A drive wheel of a 500 kg carrier has its reducer inside it. The hub joins the reducer's output to a bought press-on tyre.

Positions along the axle from the tyre's middle, outboard positive:
- Tyre: steel band, bore 125.78, 50 wide, from −25 to +25, pressed on from outboard.
- Reducer output: face at +17, 62 across, with a pilot of 29.98 standing 8 out of it and six M6 threads on a 46 circle.
- Reducer body: 104 across from −29 to −19, then 76 across to +11. It stands still while the hub turns.
- A fixed bracket's face is at −29.
- Load 2.8 kN radial, 100 N m peak torque, both directions.
- Wet or dusty floors now and then.
- 300 a year.

The tyre has to sit round the reducer while the torque comes in at its outer end, so the hub is a cup with its floor outboard. I turn it from S235 and finish the tyre's seat and the pilot bore in one chucking, so that the tyre runs true. Bare S235 would rust on wet floors, so the hub is painted before the tyre goes on. The tyre's seat, the pilot bore, the countersinks and the face that meets the reducer's output are masked, as paint there would spoil the fits and let the screws work loose.

The seat is 126 mm, which gives the band 0.22 mm of grip. A 130 mm shoulder at the inboard edge stops the tyre when it is pressed on. It is only 2 mm long, because the bracket's face is 2 mm further on. The bore is 114 mm: 5 mm clear of the reducer body all round, with a 6 mm wall left under the tyre.

The floor is 8 mm thick, as deep as the pilot is long. Six countersunk M6 screws lie flush in it. At 8 kN each and a friction of 0.15 they hold 6 × 8 × 0.15 × 23 = 166 N m, against the 100 asked for.

The part in build123d (millimetres):

```python
"""Wheel hub."""

from functools import cache
from math import cos, radians, sin
from build123d import *

WHEEL_W = 50
HUB_D = 126
HUB_BORE = 114
HUB_WEB = 8
HUB_PILOT = 30
HUB_PCD = 46
HUB_SHOULDER = 2
CLEAR = {3: 3.4, 4: 4.5, 5: 5.5, 6: 6.6, 8: 9, 10: 11}
SINK = {3: 6.8, 4: 9, 5: 11.2, 6: 13.5, 8: 18, 10: 22.4}
DOWN = (Align.CENTER, Align.CENTER, Align.MAX)
CUT = Mode.SUBTRACT


def ring(pcd, count, start=0):
    """Points on a bolt circle."""
    return [(pcd / 2 * cos(radians(start + 360 * k / count)), pcd / 2 * sin(radians(start + 360 * k / count))) for k in range(count)]


def spots(points, z=0, frame=Location()):
    """Places at the points (x, y) of a frame, z above its plane."""
    return [frame * Pos(x, y, z) for x, y in points]


def drill(places, d, depth, sink=0):
    """Holes down from each place, with a 90 degree countersink if one is given."""
    with Locations(*places):
        Cylinder(d / 2, depth, align=DOWN, mode=CUT)
        if sink:
            Cone(d / 2, sink / 2, (sink - d) / 2, align=DOWN, mode=CUT)


def turned(*points):
    """The half section (radius, z) of a round piece."""
    with BuildSketch(Plane.XZ) as section:
        Polygon(*points, align=None)
    return section.sketch


HUB_SCREWS = ring(HUB_PCD, 6)


@cache
def make_wheel_hub():
    """A cup round the reducer; the tyre is pressed on up to the shoulder."""
    rim, bore, pilot, half = HUB_D / 2, HUB_BORE / 2, HUB_PILOT / 2, WHEEL_W / 2
    lip, mouth = rim + HUB_SHOULDER, -half - HUB_SHOULDER
    with BuildPart() as hub:
        revolve(turned((bore + 0.5, mouth), (lip, mouth), (lip, -half), (rim, -half), (rim, half - 1), (rim - 1, half), (pilot, half), (pilot, half - HUB_WEB + 0.5),
                       (pilot + 0.5, half - HUB_WEB), (bore, half - HUB_WEB), (bore, mouth + 0.5)), Axis.Z)
        drill(spots(HUB_SCREWS, half), CLEAR[6], HUB_WEB, SINK[6])
    return hub.part


result = make_wheel_hub()
```
